One of four screws that clamp a servo motor's two end castings onto its body. Datum: the seat under the head.

- Clamped length: 171 mm of aluminium, through holes of 5.8 and 6 mm.
- Thread beyond it: M5, in cast aluminium, usable from 171 to 179.8 mm; the hole ends at 181 mm.
- A wall stands 4.7 mm from the screw's axis beside the head.
- Cold, each screw must keep at least 2 kN, so that the joint carries 32 N m.
- The motor heats from 20 to 147 °C, screws and castings alike.
- Coolant splashes the head.
- 40,000 a year.

Heat decides this screw. Over 171 mm and 127 K the aluminium outgrows steel by 0.24 mm, which adds about 5.6 kN to a 5 mm shank. Tightened to 3 N m, it starts at 3.3 kN, well over the 2 kN needed, and ends at 8.9 kN. Over the thread's 14.2 mm² that is 630 MPa. Class 8.8, which yields at 640, would have nothing left, so it is class 10.9: 23MnB4 wire, headed in two blows, thread rolled, then hardened and tempered. Zinc flake guards it from coolant without the hydrogen that plating can bring into hard steel.

It is 178 mm long, so 7 mm of thread engage and the tip stays 1.8 mm short of the thread's end. The thread is rolled over 22 mm only.

The head is 8.5 mm across, which clears the wall by 0.4 mm, and 3.5 mm high. A 4 mm hexagon socket drives it, as no spanner fits beside that wall.

CAD program (build123d, mm):

```python
"""Tie screw."""

from build123d import *

TIE_D, TIE_L, TIE_ROLLED, TIE_HEAD_D, TIE_HEAD_H, TIE_KEY, TIE_SOCKET = 5, 178, 22, 8.5, 3.5, 4, 2.3  # low head as DIN 7984, class 10.9


def outline(points, plane=Plane.XZ):
    """A closed outline through corners (u, v), or (u, v, radius) where they are rounded; by default a half section to revolve."""
    with BuildSketch(plane) as sketch:
        Polygon(*[p[:2] for p in points], align=None)
        for u, v, *radius in points:
            if radius:
                fillet(sketch.vertices().sort_by_distance((u, v, 0))[0], radius[0])
    return sketch.sketch


def tie_screw_profile(thread_d=TIE_D):
    """The outline (r, z) from the tip to the top of the head; thread_d: across the threaded end."""
    end, shank, head, run_out = thread_d / 2, TIE_D / 2, TIE_HEAD_D / 2, TIE_ROLLED - TIE_L
    return [(0, -TIE_L), (0.38 * TIE_D, -TIE_L), (end, 0.12 * TIE_D - TIE_L), (end, run_out), (shank, run_out + 1), (shank, -0.2), (shank + 0.2, 0),
            (head, 0), (head, TIE_HEAD_H - 0.4), (head - 0.4, TIE_HEAD_H), (0, TIE_HEAD_H)]


with BuildPart() as tie_screw:
    revolve(outline(tie_screw_profile()), Axis.Z)
    with BuildSketch(Plane.XY.offset(TIE_HEAD_H)):
        RegularPolygon(TIE_KEY / 2, 6, major_radius=False)
    extrude(amount=-TIE_SOCKET, mode=Mode.SUBTRACT)

result = tie_screw.part
```
